- Pump piston of a hand-operated hydraulic jack, worked by a lever.
- Datum: the axis of the pin that joins it to the lever, at the bottom of the stroke.
- Barrel: reamed bore 9 mm; its mouth is 11 mm below the datum and its floor 56 mm below. Oil enters and leaves through the floor.
- Stroke: 17.5 mm upward.
- Lever: two cheeks 9.6 mm apart, with a 6 mm pin through both. A tube crosses 11.5 mm above the pin.
- At the top of the stroke, a 17 mm disc on the lever stops against the shank, 15 mm below the pin.
- Loads: 4.5 kN of thrust at 70 MPa of oil, and about 0.5 kN sideways at the pin near the top of the stroke.
- It must hold 70 MPa without leaking, for years, in a dusty place.
- Quantity: 20,000 a year.

The side force decides the material. At the top of the stroke the pin is 28.5 mm above the barrel, so 0.5 kN bends the 9 mm shank to about 200 MPa, and the thrust adds 71 MPa. I use C45, hardened, with the shank ground to 8.96 mm for 0.04 mm of play.

The eye is headed as a 14 mm ball from the same bar. Two flats bring it to 9.2 mm, leaving 0.2 mm to each cheek. The 6.2 mm hole keeps 3.9 mm of metal round it in the middle and 2.2 mm at the flats.

The shank ends 54.5 mm below the pin, 1.5 mm off the barrel's floor. At the top of the stroke 26 mm are still guided.

The seal groove is 2 mm from the end, 6.6 mm in diameter and 3.15 mm wide. It takes an O-ring of 6.5 x 1.5 mm with a 1 mm backing ring above it, which keeps the pressure from squeezing the rubber into the gap.

The part in CadQuery (millimetres):

```python
"""Plunger. Its pin is z = 0, in a ball head whose two flats lie between the lever's cheeks."""

import cadquery as cq

EDGE = 0.5
PLUNGER_D, PLUNGER_L, PLUNGER_FIT = 9, 54.5, 0.04
EYE_D, EYE_T = 14, 9.2  # the plunger's upset eye, shaped as on an eye bolt
PLUNGER_GROOVE_D = 6.6
PLUNGER_GROOVE_W = 3.15
PLUNGER_LIP = 2
PIN_HOLE = 6.2

eye = (
    cq.Workplane("YZ")
    .sphere(EYE_D / 2)
    .intersect(cq.Workplane("XY").box(EYE_T, EYE_D + 2, EYE_D + 2))
)
shank = (
    cq.Workplane("XY")
    .circle((PLUNGER_D - PLUNGER_FIT) / 2)
    .extrude(-PLUNGER_L)
    .faces("<Z")
    .edges()
    .chamfer(EDGE)
)
groove = (
    cq.Workplane("XY", origin=(0, 0, PLUNGER_LIP - PLUNGER_L))
    .circle(PLUNGER_D)
    .circle(PLUNGER_GROOVE_D / 2)
    .extrude(PLUNGER_GROOVE_W)
)
pin_hole = cq.Workplane("YZ").circle(PIN_HOLE / 2).extrude(EYE_T, both=True)

plunger = eye.union(shank).cut(groove).cut(pin_hole)

result = plunger
```
